This is the upper body of a toy battle robot. Sizes run from the floor under the middle of the rear axle, x aft, in mm. It carries a 26 wide flipping arm on a 3 x 32 steel pin at x -6, z 39.8. The arm reaches to x -125 and opens 46.5°, when its tail lands on the shell 6.6 behind the pin. A link and a guide blade cross the roof at x -52 to -38, y -10.3 to -8.6. The chassis offers screws from below at x -87, y ±24, z 15 and x 13.8, y ±6.2, z 24. The works inside reach z 33.4 ahead of x -22, 32.3 back to x -4, and 31.1 behind that. Rear tyres, 30 across, start at y ±35.5; 15 mm rollers at x -79 reach y ±42.3. A hand leans on it with 50 N, and a finger pushes the arm's tip with 15 N. We need 100,000 a year, for indoor play.

The shell must look armoured, take a hand and hold the hinge, so I mould it in ABS as one faceted skin 1.5 mm thick, open below. Each facet of the main body has its twin inside, which keeps the wall even. Four posts hang from the roof to the chassis screws.

The worst load is at the arm's stop: 15 × 125 / 6.6 = 284 N. Under the tail I thicken the channel's floor to about 2.8 mm, with its underside at z 31.4, just clear of the works. The pin's two lugs share about 300 N, which on 3 x 2.7 mm each is 19 MPa.

The pin enters through the far lug and stops in the blind near one, so it needs no head. A side pin in the mould forms both holes. The link's slot leaves 1 mm on each side, and arches cut from the sides clear the rear wheels. Hexagonal dimples, 0.3 deep, and panel lines are moulded in.

The part in build123d (millimetres):

```python
"""Flipper shell."""

import math
from functools import cache
from build123d import *

WALL = 1.5
DRAFT = 1.0
LEAD = 0.3                        # lead-in of bores, pins and spigots
GRIP = 0.03
PIVOT = 3.0
PILOT = 1.75
POST = 4.6
LINE_W, LINE_DEEP = 0.5, 0.25     # panel lines
TYRE_D = 30
AXLE_Z = TYRE_D / 2
HINGE = (-6, 39.8)
STOP_PAD = (-3, 3.5, 31.4)        # from, to and underside of the thick floor that the tail meets
FLIPPER_HEM, FLIPPER_WING, SHELL_HALF, TOWER_IN, CHEEK_IN = 3.2, 45, 32.9, 13.2, 16
FIN = [(-16, 36), (-13.5, 42.3), (-11, 43.4), (10.6, 46), (11.6, 45.2), (12.2, 33.8)]
FIN_T = 2.5
LUG_D = 6
LUG_OUT = 19.5
FIN_EDGE = 0.7
HEX_PITCH, HEX_GRID, HEX_FIRST, HEX_DEEP = 2.7, (6, 4), (9.9, 10), 0.3      # rows and columns; the first row's middle, out and down
SHELF_TOP = ((-22, 0, 31), (-22, 30, 31), (23, 0, 26.7))
SHELF_EDGE = ((-22, 31.8, 31), (23, 31.8, 26.7), (-22, 32.8, 30.1))
SHOULDER_TOP = ((-88.3, 31.4, 28.3), (-59, 30, 38.2), (-90, 43, 25.3))
SHOULDER_EDGE = ((-88.3, 33, 28), (-59, 33, 37.5), (-88.3, 35.5, 25.5))
WING_TOP = ((-93.8, 34, 25.2), (-90, 43, 25.3), (-69.5, 41.2, 32))
CHEEK_FACE = ((-100, 16, 26.8), (-94, 32.5, 27.1), (-114.5, 16.8, 6))
HAUNCH_TOP = ((-57, 20, 39.5), (-57, 31, 38.2), (-30, 21, 34))
CHANNEL_FLOOR = ((3, 0, 34.1), (3, 9, 34.1), (-79, 0, 37.5))
FLIPPER_SPINE = [
    ([(-104, 0), (-104, 20), (19, 20), (19, 0)],                                        # floor of the arm's channel
     [CHANNEL_FLOOR, ((-79, 0, 37.5), (-79, 9, 37.5), (-103, 0, 5)),
      ((3, 14, 34.1), (-79, 14, 37.5), (3, 19, 31)), ((12, 0, 33.8), (12, 9, 33.8), (19, 0, 27))]),
    ([(-36, 0), (-36, SHELL_HALF + 0.4), (23.5, SHELL_HALF + 0.4), (23.5, 0)], [SHELF_TOP, SHELF_EDGE]),   # shelf over the axle
    ([(17, 0), (17, SHELL_HALF + 0.4), (35.5, SHELL_HALF + 0.4), (35.5, 0)],            # tail wedge
     [((23, 0, 24.5), (23, 9, 24.5), (35.3, 0, 15.2)), ((17, 0, 25), (17, 9, 25), (23, 0, 24.5))]),
]
FLIPPER_FLANK = [
    ([(-28, TOWER_IN - 0.6), (-28, 26.5), (19.5, 29), (19.5, TOWER_IN - 0.6)],          # hinge tower
     [((-17, 13, 38.2), (-17, 20, 38.2), (15, 13, 35)), ((-17, 19.8, 38.2), (15, 22.3, 35), (-26.5, 25.7, 31)),
      ((-17, 13, 38.2), (-17, 19.8, 38.2), (-26.5, 25.7, 31)), ((15, 13, 35), (15, 22.3, 35), (19, 22, 28))]),
    ([(-72, CHEEK_IN - 0.6), (-72, 41.2), (-41.5, 41.2), (-26.5, SHELL_HALF), (-26.5, CHEEK_IN - 0.6)],    # haunch
     [WING_TOP, HAUNCH_TOP, ((-56.5, 35, 36.5), (-55, 40.6, 31), (-42, 40.6, 29.3)),
      ((-56.5, 35, 36.5), (-69.5, 36, 33), (-55, 40.6, 31)), ((-30, 21, 34), (-38, 36, 32.5), (-27, 32, 30.5))]),
    ([(-97, CHEEK_IN - 0.6), (-91, 33.5), (-53, 33.5), (-53, CHEEK_IN - 0.6)],          # raised block beside the arm
     [((-81.5, 23.2, 37.8), (-83.5, 16, 37.3), (-61, 25, 41.2)), ((-81.5, 23.2, 37.8), (-88.3, 31.4, 28.3), (-59, 30, 38.2)),
      ((-81.5, 23.2, 37.8), (-88.3, 31.4, 28.3), (-93, 17.3, 27.3)), ((-61, 25, 41.2), (-60.5, 16, 41), (-55.5, 25, 38))]),
    ([(-88.2, 26), (-88.2, 38.2), (-60, 38.2), (-52, 31), (-52, 26)],                                # shoulder strip
     [SHOULDER_TOP, SHOULDER_EDGE, ((-58.5, 26, 39), (-58.5, 33, 37.6), (-52, 26, 36))]),
    ([(-110, 28), (-110, 38), (-102, FLIPPER_WING), (-65.3, FLIPPER_WING), (-65.3, 28)],    # wing over the roller
     [WING_TOP, ((-90, 43, 25.3), (-69.5, 41.2, 32), (-88.5, 44.6, 21.8)),
      ((-90, 43, 25.3), (-93.8, 34, 25.2), (-101.5, 42, 7.2)), ((-90, 42.6, 25.3), (-98.3, 44.8, 6.7), (-101.5, 42, 7.2)),
      ((-69.5, 41.2, 32), (-69.5, 30, 41), (-65.7, 44.6, 26.3))]),
    ([(-118, CHEEK_IN - 0.2), (-109.5, 38), (-84, 38), (-84, CHEEK_IN - 0.2)],          # dimpled cheek
     [CHEEK_FACE, ((-100, 16, 26.8), (-94, 32.5, 27.1), (-88.3, 31.4, 28.3)),
      ((-94, 32.5, 27.1), (-108.5, 32.3, 6.8), (-105, 34.3, 5.6)), SHOULDER_EDGE]),
    ([(-123.5, CHEEK_IN - 0.2), (-118.1, 32), (-106, 34.2), (-94, 34.2), (-94, CHEEK_IN - 0.2)],      # lip, and its lower outer part
     [((-123.5, 16, 4.3), (-118.3, 31.3, 4.5), (-114.5, 16.8, 6.3)), ((-118.3, 31.3, 4.5), (-108.6, 32.2, 6.8), (-107.5, 33.6, 5.6))]),
    ([(-115.5, 30), (-114.8, 34.6), (-104.8, FLIPPER_WING), (-98, FLIPPER_WING), (-98, 30)],
     [((-114.8, 34.6, 4.2), (-104.8, 45, 4.3), (-101.5, 42, 5.8))]),
    ([(22, 28), (22, 42.3), (35.5, 42.3), (35.5, 28)],                                  # spur at the tail's end
     [((22, 30, 21.5), (22, 40, 21.5), (31.6, 40, 18.8)), ((31.6, 30, 18.8), (31.6, 40, 18.8), (35.3, 40, 14.7))]),
]
FLIPPER_ARCH = [(-19.5, 0), (-19.5, 9), (-17.5, 27.4), (21.4, 23.5), (21.8, 0)]          # opening for the rear wheel
FLIPPER_RAKE = [(-64, 0), (-64, 4.2), (-41, 6.5), (-27, 5), (-26.5, 9), (-15, 9), (-15, 0)]   # hem of the haunch
TAIL_RAKE = [(25.6, 0), (26.4, FLIPPER_HEM), (36, 13.6), (40, 13.6), (40, 0)]
FLIPPER_LINES = [[(-68.5, 33.6), (-71.5, 40), (-72, 43.6)], [(-62, 36.5), (-62, 39.5)], [(-54, 36.8), (-66, 38.6)],
                 [(-40, 22.5), (-43.5, 30.8), (-50.5, 31.4), (-52.5, 26.5)], [(-31, 22.5), (-34, 29.7), (-43, 35.3)],
                 [(-114.3, 20.5), (-114.3, 25.5), (-117.8, 27)], [(-104.8, 17.8), (-113.3, 17.8)], [(-104.2, 19.4), (-112.7, 19.4)]]
SHELF_BLOCK = [(-17.2, 32), (-17.2, 34.2), (-14, 34.2), (-14, 32)]       # on the shelf's edge, over the arch
TAIL_NOTCH = (32, 33.6, 35.6)     # x of its floor, y to y
FRONT_POST = {"hammer": (-55, 38.5), "flipper": (-87, 24)}
REAR_POST = (13.8, 6.2)
REAR_POST_Z = 24
RIB_DRAFT = 0.6
LINK_Y = (-10.3, -8.6)
HINGE_PIN_L = 32


def tan(degrees):
    return math.tan(math.radians(degrees))


def inset(points, by):
    """A polygon with every side moved inward."""
    ring = [Vector(*p) for p in points]
    turn = math.copysign(1, sum(a.cross(b).Z for a, b in zip(ring, ring[1:] + ring[:1])))
    inward = [Vector(0, 0, turn).cross((b - a).normalized()) for a, b in zip(ring, ring[1:] + ring[:1])]
    return [tuple(p + (m + n) * (by / (1 + m.dot(n))))[:2] for p, m, n in zip(ring, inward[-1:] + inward, inward)]


def whole(half):
    """A plan that is given from the middle line round one side, with its other side."""
    side = [p for p in half if p[1]]
    return side + [(x, -y) for x, y in reversed(side)]


def drafted(points, z0, z1, lean=DRAFT):
    """A polygon at z0, drawn to z1 with its walls leaning in."""
    ends = ((points, z0), (inset(points, abs(z1 - z0) * tan(lean)), z1))
    low, high = ([Vector(x, y, z) for x, y in ring] for ring, z in ends)
    sides = [[low[k - 1], low[k], high[k], high[k - 1]] for k in range(len(low))]
    return Solid(Shell([Face(Wire.make_polygon(corners)) for corners in (low, high, *sides)])).fix()


def pad(x0, x1, y0, y1, z0, z1, lean=DRAFT):
    return drafted([(x0, y0), (x1, y0), (x1, y1), (x0, y1)], z0, z1, lean)


def post(x, y, d, z0, z1, lean=0.0):
    """A round post or hole, d across at z0, that narrows toward z1."""
    base, length = Plane((x, y, z0), z_dir=(0, 0, z1 - z0)), abs(z1 - z0)
    return Solid.make_cone(d / 2, d / 2 - length * tan(lean), length, base) if lean else Solid.make_cylinder(d / 2, length, base)


def pilot(x, y, z0, z1):
    """A drafted hole for a tapping screw that enters at z0."""
    return post(x, y, PILOT + 0.05, z0, z1, RIB_DRAFT)


def across(side_view, y0, y1):
    return Solid.extrude(Face(Wire.make_polygon([(x, y0, z) for x, z in side_view])), (0, y1 - y0, 0))


def both(*shapes):
    """Features with their twins on the other side of the vehicle."""
    return [*shapes, *(s.mirror(Plane.XZ) for s in shapes)]


def turned(section):
    """A half section of (radius, z), revolved."""
    with BuildPart() as part:
        with BuildSketch(Plane.XZ):
            Polygon(*section, align=None)
        revolve(axis=Axis.Z)
    return part.part


def bore(d, z0, z1, mouth=0.0):
    """A bore with a lead-in at z0; mouth carries the lead-in on outward."""
    way, r = math.copysign(1, z1 - z0), d / 2
    start = [(0, z0 - way * mouth), (r + LEAD, z0 - way * mouth)] if mouth else [(0, z0)]
    return turned([*start, (r + LEAD, z0), (r, z0 + way * LEAD), (r, z1), (0, z1)])


def cross_bore(x, z, d, y0, y1, mouth=0.0):
    """The same, across the vehicle."""
    return Plane((x, 0, z), x_dir=(1, 0, 0), z_dir=(0, 1, 0)).location * bore(d, y0, y1, mouth)


def facet(corners, wall=0.0):
    a, b, c = (Vector(*p) for p in corners)
    up = (b - a).cross(c - a).normalized()
    return Plane(a, z_dir=up * math.copysign(1, up.Z)).offset(-wall)


def armour(plan, facets, wall=0.0, edge=0.0):
    """A drafted block with facets sliced off its top; with a wall, the room inside it."""
    if plan[0][1] == 0:
        plan = whole(plan)
        facets = facets + [[(x, -y, z) for x, y, z in f] for f in facets if abs(facet(f).z_dir.Y) > 1e-6]
    with BuildPart() as block:
        add(drafted(inset(plan, wall), 0, 50))
        for corners in facets:
            split(bisect_by=facet(corners, wall), keep=Keep.BOTTOM)
        if edge > wall:
            ridges = [e for e in block.edges() if e.bounding_box().min.Z > 20 and abs(e.tangent_at().X) > 0.98]
            crest = ridges + [e for e in block.edges() if e.bounding_box().min.X > 10 and e.bounding_box().max.Z > 20 and e not in ridges]
            fillet(crest, edge - wall)
    return block.part


def panel_line(points):
    """A tall knife along a line in the plan."""
    with BuildPart() as knife:
        with BuildSketch():
            for a, b in zip(points, points[1:]):
                SlotCenterPoint(((a[0] + b[0]) / 2, (a[1] + b[1]) / 2), b, LINE_W)
        extrude(amount=50)
    return knife.part


@cache
def flipper_body(wall=0.0):
    with BuildPart() as body:
        add([armour(*block, wall) for block in FLIPPER_SPINE])
        for block in FLIPPER_FLANK:
            add(both(armour(*block, wall)))
    return body.part


def hex_dimples():
    face = facet(CHEEK_FACE)
    top_in, top_out, foot = (Vector(*p) for p in CHEEK_FACE)
    out, down = (top_out - top_in).normalized(), (foot - top_in).normalized()
    rows, columns = HEX_GRID
    with BuildPart() as dimple:
        with BuildSketch(Plane.XY.offset(0.05)):
            RegularPolygon(HEX_PITCH / 2 - 0.2, 6, major_radius=False)
        with BuildSketch(Plane.XY.offset(-HEX_DEEP)):
            RegularPolygon(HEX_PITCH / 2 - 0.65, 6, major_radius=False)
        loft(ruled=True)
    places = [top_in + out * (HEX_FIRST[0] + (k - (columns - 1) / 2 + (0.25 if row % 2 else -0.25)) * HEX_PITCH)
              + down * (HEX_FIRST[1] + row * HEX_PITCH * 0.95) for row in range(rows) for k in range(columns)]
    return [Plane(at, x_dir=out.cross(face.z_dir), z_dir=face.z_dir).location * dimple.part for at in places]


@cache
def flipper_skin():
    x, z = HINGE
    with BuildPart() as fin:
        add(across(FIN, TOWER_IN - 1, LUG_OUT))
        add(pad(-20, 20, TOWER_IN, TOWER_IN + FIN_T + 0.2, 33, 50), mode=Mode.INTERSECT)
        fillet([edge for edge in fin.edges() if edge.bounding_box().max.Z > 40 and abs(edge.tangent_at().Y) < 0.5], FIN_EDGE)
    with BuildPart() as lug:
        with BuildSketch(Plane.XZ.offset(-TOWER_IN - 1)):
            with Locations((x, z + 0.6)):
                Circle(LUG_D / 2)
            Polygon((x - LUG_D / 2 - 0.1, 36), (x + LUG_D / 2 + 0.1, 36), (x + LUG_D / 2, z + 0.6), (x - LUG_D / 2, z + 0.6), align=None)
        extrude(amount=-6)
        add(pad(-20, 20, TOWER_IN, LUG_OUT + 0.1, 35, 50), mode=Mode.INTERSECT)
    with BuildPart() as skin:
        add(flipper_body())
        sunk = Pos(0, 0, -LINE_DEEP) * flipper_body()
        add(both(*(panel_line(line) - sunk for line in FLIPPER_LINES)), mode=Mode.SUBTRACT)
        add(both(*hex_dimples()), mode=Mode.SUBTRACT)
        add(both(fin.part, lug.part, armour(SHELF_BLOCK, [[(x, y + 1, z - 0.4) for x, y, z in SHELF_EDGE], [(x, y, z - 0.4) for x, y, z in SHELF_TOP]])))
    return skin.part


def shell_posts(skin, kind):
    """Posts that hang from a shell's roof, and their pilot holes."""
    sunk, posts, pilots = Pos(0, 0, -1) * skin, [], []
    for (x, y), z in ((FRONT_POST[kind], AXLE_Z), (REAR_POST, REAR_POST_Z)):
        posts.append(post(x, y, POST, z, 45, -RIB_DRAFT) & sunk)
        pilots.append(pilot(x, y, z, z + 11) & Pos(0, 0, -0.3) * sunk)
    return both(*posts), both(*pilots)


def underside(z):
    return pad(-200, 100, -60, 60, -10, z, 0)


def hinge_hole():
    # The pin is pressed in through the far lug until it meets the floor of the blind near one
    return cross_bore(*HINGE, PIVOT - GRIP, HINGE_PIN_L / 2 + LEAD, -HINGE_PIN_L / 2, LUG_OUT + 0.2 - HINGE_PIN_L / 2)


def link_slot():
    """The link and its guide blade pass through it."""
    return pad(-55, -35, LINK_Y[0] - 1, LINK_Y[1] + 1, 30, 42)


posts, pilots = shell_posts(flipper_body(), "flipper")
with BuildPart() as shell:
    add(flipper_skin())
    add([flipper_body(WALL), underside(FLIPPER_HEM), link_slot()], mode=Mode.SUBTRACT)
    add(both(pad(TAIL_NOTCH[0], 40, *TAIL_NOTCH[1:], 0, 25)), mode=Mode.SUBTRACT)
    for opening in (FLIPPER_ARCH, FLIPPER_RAKE, TAIL_RAKE):
        add(across(opening, -50, 50), mode=Mode.SUBTRACT)
    add([*posts, pad(*STOP_PAD[:2], -TOWER_IN - 0.4, TOWER_IN + 0.4, STOP_PAD[2], STOP_PAD[2] + 2, -DRAFT)])
    add([*pilots, hinge_hole()], mode=Mode.SUBTRACT)

result = shell.part
```
